- A one-way valve for the gas of a small diaphragm pump; it opens and shuts 45 times a second. Each pump has two, an inlet and an outlet valve, which open in opposite directions.
- It lies between two rigid plates that meet hard. Heights count from their joint.
- Room: 12 mm across, 0.6 mm deep into each plate. The valve also seals this joint to the outside.
- Seat, on one side: a flat land of 5 mm round a 3 mm hole, at a height of 0.45 mm.
- Pocket, on the other side: 7.4 mm across, its floor at 1.3 mm, with two 2.4 mm holes 4.8 mm apart.
- Shut, it holds up to 3.3 bar: 2.4 bar gauge against 100 mbar absolute.
- Gas: air with water and ethanol vapour, 5 to 40 °C.
- Laboratory staff replace it by hand.
- 10,000 a year.

One piece of rubber can be both the valve and the joint's seal. It is compression moulded in FKM; its life in ethanol vapour has to be tested.

- **Rim:** 11.5 mm outside, 8.5 mm inside and 1.5 mm thick. The plates close it to 1.2 mm, a squeeze of 20% that nobody can exceed.
- **Centre:** 6 mm across, to cover the 5 mm land. At 0.9 mm thick its face lies 0.45 mm from the joint, flat on the seat without preload. It can rise 0.85 mm to the pocket's floor.
- **Load:** 3.3 bar on the 3 mm hole gives 2.3 N, or 2.3 / (π × 3 × 0.9) = 0.3 MPa of shear at the hole's edge.
- **Webs:** two, each 1.2 mm wide, both on one side, so the far edge swings open. The slot round the centre leaves about 25 mm² for the gas, against 7 mm² in the seat's hole.
- **Symmetry:** both faces are alike, so one mould serves inlet and outlet, and the valve cannot be fitted upside down.

CAD program (OpenSCAD, mm):

```openscad
// Valve plate.

$fn = 96;

VALVE_D = 11.5;
VALVE_RIM_D = 8.5;
VALVE_RIM_T = 1.5;
FLAP_D = 6;
FLAP_T = 0.9;
FLAP_WEB = 1.2;
FLAP_WEB_PITCH = 2.6;

module valve() {
    // the rim is the port's seal
    linear_extrude(VALVE_RIM_T, center = true)
        difference() {
            circle(d = VALVE_D);
            circle(d = VALVE_RIM_D);
        }

    // the centre hangs on two webs
    linear_extrude(FLAP_T, center = true) {
        circle(d = FLAP_D);
        web_l = VALVE_RIM_D / 2 + 0.5;
        for (x = [-1, 1] * FLAP_WEB_PITCH / 2)
            translate([x - FLAP_WEB / 2, -web_l])
                square([FLAP_WEB, web_l]);
    }
}

valve();
```
